- Carries the signal of one electrode out of a sealed vacuum capsule to an amplifier board. Datum: the vacuum-side face of the alumina insulator that it passes through.
- Insulator: 3.5 mm long with a 1.3 mm bore. The joint must stay vacuum-tight through a bake at 250 °C and for years at 80 °C.
- Board: 1.6 mm thick, underside 13.5 mm outward of the datum, hole 1.4 mm. The pin is soldered on the far side.
- Electrode disc: its back is 3.7 mm inward of the datum. A pocket there, 2.8 mm across, has its floor at 6.7 mm.
- Contact spring: 2.2 mm outside, 1.7 mm inside, 8 mm long when free. It stands on the pocket's floor, and the pin must squeeze it to about 6 mm and keep it upright.
- The capsule's cover goes on blind. Two pins must find their pockets and stop the cover from turning on the disc.
- 3,000 a year, two per gauge.

One piece of wire has to seal, conduct, guide a spring and key the cover to the disc.

It is Kovar, which expands nearly as alumina does, so the brazed joint is not torn by the bake. It is headed from 1.2 mm wire, which slides into the insulator's 1.3 mm bore, and nickel plated.

- **Collar:** 2.7 mm across and 0.5 mm thick. It stops against the insulator, which sets the pin's depth for brazing, and its other face squeezes the spring to 6.2 mm. Heading it gathers 2.5 mm of wire, about two diameters, which one blow can do without buckling.
- **Inner end:** 5.2 mm beyond the collar. It runs down inside the spring and 2 mm into the pocket, stopping 1 mm short of the floor, so the pin does not press on it. A 0.2 mm chamfer helps it find its way.
- **Outer end:** 17 mm from the collar's spring face. It stands 1.4 mm out of the board, enough for a solder joint.

The model, in CadQuery:

```python
"""Feedthrough pin. z = 0 is the collar's spring face and +z points outward, to the board; the brief's datum lies at z = 0.5."""

import cadquery as cq

PIN_D = 1.2
PIN_L = 17
PIN_COLLAR_D = 2.7
PIN_COLLAR_H = 0.5
PILOT_L, PILOT_POINT = 5.2, 0.2  # the pins run through their springs and 2 into the disc's pockets, which keys the cover to the disc


pin = (
    cq.Workplane("XY", origin=(0, 0, -PILOT_L))
    .circle(PIN_D / 2)
    .extrude(PILOT_L + PIN_L)
    .faces("<Z")
    .chamfer(PILOT_POINT)
)
collar = cq.Workplane("XY").circle(PIN_COLLAR_D / 2).extrude(PIN_COLLAR_H)

result = pin.union(collar)
```
